Inside an oil-filled transformer tank, two sleeved 10 kV leads about 6 mm thick cross a free space and need a support from the earthed front wall. Measured from that wall's inner face, the leads run at 199 and 279 mm, one beneath the support and one on top, and are bound to it with tape; the support rests on a level steel ledge 60 x 60 mm with an M12 hole 35 mm out. It carries only a few newtons, but must insulate and keep its shape for decades in oil up to about 95 °C, in 300 tanks a year.

The support bridges earth and 10 kV, so its length is insulation. Densified wood soaks up oil, withstands the heat and is stiff enough to stand out from the wall by itself. It is sawn from a planed bar and drilled.

The bar is 35 mm wide, 20 mm thick and 300 mm long, which carries it 21 mm past the outer lead. The nearer lead is 136 mm beyond the end of the steel ledge, measured along the surface.

A 13.5 mm hole at 35 mm takes the M12 bolt and leaves almost 11 mm of wood on each side. Two 5 mm holes for the tape lie 8 mm nearer the wall than each lead, so the binding pulls it against the bar without a metal clip near high voltage.

The part in FreeCAD (millimetres):

```python
"""Lead bar."""

import FreeCAD as App
import Part
from FreeCAD import Vector

CLEAR = {4: 4.5, 5: 5.5, 6: 6.6, 8: 9, 10: 11, 12: 13.5, 16: 18, 20: 21}
PLATE_T = 6
GAUGE = 35
CLEAT_T = 20
CLEAT_EDGE = 15
TAPE_HOLE = 5
LEAD_BAR_W = 35
LEAD_BAR_YS = (205, 285)

holes = [(0, GAUGE, CLEAR[12])] + [(0, y - PLATE_T - 8, TAPE_HOLE) for y in LEAD_BAR_YS]  # for the tape, beside each lead

result = Part.makeBox(LEAD_BAR_W, LEAD_BAR_YS[-1] + CLEAT_EDGE, CLEAT_T, Vector(-LEAD_BAR_W / 2, 0, 0))
for x, y, d in holes:
    result = result.cut(Part.makeCylinder(d / 2, CLEAT_T + 2, Vector(x, y, -1)))

Part.show(result)
```
